A controller rack of 260 x 88 x 88 mm, 2.2 kg with its modules and balanced 150 mm from its left end, has to hang on the front of a test rig's frame, mostly to the right of the two posts that can hold it. From the lower left corner of the rack's back, the posts' slots run upright at x = -2 and 38.5 mm and take M6 slot nuts; the rack has M4 threads in its back at x = 90 and 228 mm, 44 mm up, and in its right end at 20 and 40 mm up, 40 mm ahead of the back. The right upright edge of its back is chamfered 3 mm. At the posts' faces a motor drum lies 35 mm below the rack, the screws into the posts must be reachable with the rack already mounted, and two brackets are needed a year.

The rack overhangs its posts, so the bracket is one flat plate behind it, laser-cut from 3 mm 5052-H32 and bent once.

The two 6.6 mm foot holes sit 13 mm below the rack, where a key reaches them with the rack in place. The plate ends 24 mm below the rack, clear of the drum. The rack's weight, 152 mm to the right of the left foot, loads the right foot with 21.6 × 152 / 40.5 = 81 N.

The rack's mass also lies about 58 mm in front of the plate and twists it. Over the 72 mm high part that is 21.6 × 58 / (72 × 3² / 3) = 6 MPa.

Both back screws lie at one height, so the rack could nod about them. The bent tab wraps its right end and adds two screws 40 mm further forward. Its inner bend radius equals the sheet, 3 mm.

CAD program (build123d, mm):

```python
"""Rack bracket. Lies on the frame, y upward, with a tab round the rack's end.

The origin is on the posts' faces, 3 mm behind the lower left corner of the rack's back; z points forward.
"""

from build123d import *

P = 40
HALF = P / 2
CLEAR = {2.2: 2.3, 2.9: 3.2, 3: 3.4, 3.5: 3.9, 4: 4.5, 4.2: 4.6, 5: 5.5, 6: 6.6, 8: 8.4}
B_POSTS = (60.5, 446)
RACK, RACK_AT, RACK_PLATE = (260, 88, 88), (22, 1240), 3
RACK_SCREWS, RACK_SIDE_SCREWS = [(90, 44), (228, 44)], [(-40, 20), (-40, 40)]
RACK_FEET = [(x - RACK_AT[0], -13) for x in (HALF, B_POSTS[0])]
RACK_BRACKET, RACK_TAB = [(-12, -24), (52, -24), (78, 8), (243, 8), (243, 80), (-12, 80)], (8, 52, 58)
ADD, CUT, KEEP = Mode.ADD, Mode.SUBTRACT, Mode.INTERSECT
X, Y, Z = Vector(1, 0, 0), Vector(0, 1, 0), Vector(0, 0, 1)
ON_FLOOR = (Align.CENTER, Align.CENTER, Align.MIN)
SIDEWAYS = Plane.XZ  # its normal is -y


def frame(origin, z=Z, x=None):
    """A place with its z axis, and its x axis where that matters."""
    return Location(Plane(origin=origin, x_dir=x, z_dir=z))


def block(x0, x1, y0, y1, z0, z1, mode=ADD, r=0, at=Location()):
    """A box between two corners, with upright edges of radius r."""
    with BuildSketch(Plane(at).offset(min(z0, z1)), mode=Mode.PRIVATE) as plan:
        with Locations(((x0 + x1) / 2, (y0 + y1) / 2)):
            RectangleRounded(abs(x1 - x0), abs(y1 - y0), r) if r else Rectangle(abs(x1 - x0), abs(y1 - y0))
    extrude(plan.sketch, abs(z1 - z0), dir=Plane(at).z_dir, mode=mode)


def boss(starts, axis, d, length, mode=ADD, at=Location()):
    """Cylinders from one or several points along an axis."""
    with Locations(*[at * frame(p, axis) for p in (starts if isinstance(starts, list) else [starts])]):
        Cylinder(d / 2, length, align=ON_FLOOR, mode=mode)


def bore(starts, axis, d, length, at=Location()):
    boss(starts, axis, d, length, CUT, at)


def prism(points, low, high, plane=Plane.XY, mode=ADD, r=0):
    """A polygon on a plane, extruded between two heights, with corners of radius r."""
    with BuildSketch(plane.offset(low), mode=Mode.PRIVATE) as outline:
        Polygon(*points, align=None)
        if r:
            fillet(outline.vertices(), r)
    extrude(outline.sketch, high - low, dir=plane.z_dir, mode=mode)


def at_z(points, z):
    return [(x, y, z) for x, y in points]


def bent_leg(x, thick, reach, y0, y1):
    """A leg bent up from a sheet on z = 0, with its outer face at x and an inner radius of one thickness."""
    with BuildSketch(SIDEWAYS.offset(-y1), mode=Mode.PRIVATE) as bend:
        with Locations((x - 2 * thick, 2 * thick)):
            Circle(2 * thick)
            Circle(thick, mode=CUT)
            Rectangle(2 * thick, 2 * thick, align=(Align.MIN, Align.MAX), mode=KEEP)
        with Locations((x, 2 * thick)):
            Rectangle(thick, reach - 2 * thick, align=(Align.MAX, Align.MIN))
    extrude(bend.sketch, y1 - y0, dir=-Y)


outer = RACK[0] + RACK_PLATE
with BuildPart() as bracket:
    prism(RACK_BRACKET, 0, RACK_PLATE)
    block(RACK_BRACKET[3][0], outer - 2 * RACK_PLATE, *RACK_TAB[:2], 0, RACK_PLATE)
    bent_leg(outer, RACK_PLATE, RACK_TAB[2], *RACK_TAB[:2])
    bore(at_z(RACK_FEET, 0), Z, CLEAR[6], RACK_PLATE)
    bore(at_z(RACK_SCREWS, 0), Z, CLEAR[4], RACK_PLATE)
    bore([(outer, z, RACK_PLATE - y) for y, z in RACK_SIDE_SCREWS], -X, CLEAR[4], RACK_PLATE)

result = bracket.part
```
